The owner of a depth micrometer needs one loose hand tool for three adjustments. It lives with the gauge.

- Graduated sleeve: 14.8 mm diameter, with a 1.6 mm radial hole 1.5 mm above its foot. Just below the foot is a wider collar, and the wall is 0.9 mm thick. Turning takes about 0.12 N m.
- Wear ring: 14.0 mm diameter, with slots 1.5 mm wide and 1.2 mm high, open at its lower face. A flange of equal diameter lies 1 mm below, or slightly less once wear has been taken up.
- Ratchet stem: 8.8 mm diameter, with a 1.6 mm radial hole, 1.6 mm deep, 2.0 mm above the thimble's top face. Tighten to 0.5 N m.
- The tool must not touch the stem barrel inside the sleeve.
- Made 3,000 times a year, for oily workshops.

Two of the three diameters are nearly equal, so two hooks are enough: one for sleeve and wear ring, one for the ratchet stem. Both are cut in one flat piece of 1 mm spring steel, thin enough to work just above the collar and the thimble. Laser cutting needs no tooling; the wrench is then tumbled and blackened.

The hooks have bores of 15.0 and 9.0 mm, 0.2 mm over the sleeve and the ratchet stem; the wear ring sits more loosely. Each is a quarter arc 3.5 mm wide, so it goes on from the side.

A pin 1 mm square at the hook's end enters the 1.6 mm holes and the slots. It stands 0.9 mm in from the bore, so it goes no deeper than the sleeve's 0.9 mm wall.

The hook centres are 55 mm apart, so 0.5 N m takes about 9 N at the far end. It bends the small hook's pin to about 380 MPa, which spring steel carries.

CAD program (OpenSCAD, mm):

```openscad
/* Wrench. */

$fn = 96;

SLEEVE_D = 14.8;
RATCHET_D = 8.8;
WRENCH_L = 55;
WRENCH_W = 6;
WRENCH_T = 1;
HOOK_W = 3.5;
HOOK_PLAY = 0.2;
HOOK_PIN_W = 1;
HOOK_PIN_L = 0.9;

// Hook around a diameter d, with its half of the bar
module hook(d) {
    r = (d + HOOK_PLAY) / 2;
    outer = r + HOOK_W;

    translate([WRENCH_L / 2, 0]) {
        difference() {
            union() {
                // outer arc
                intersection() {
                    circle(r = outer);
                    translate([-2 * outer, 0]) square(2 * outer);
                }
                // bar, slightly past the middle of the wrench
                translate([-WRENCH_L / 2 - 1, -WRENCH_W / 2])
                    square([WRENCH_L / 2 + 1, WRENCH_W]);
            }
            // inner arc, down to the other edge of the bar
            circle(r = r);
        }
        // rounded tip
        translate([0, r + HOOK_W / 2]) circle(d = HOOK_W);
        // pin
        translate([-HOOK_PIN_W / 2, r - HOOK_PIN_L])
            square([HOOK_PIN_W, HOOK_PIN_L + HOOK_W / 2]);
    }
}

linear_extrude(WRENCH_T) {
    hook(SLEEVE_D);
    rotate(180) hook(RATCHET_D);
}
```
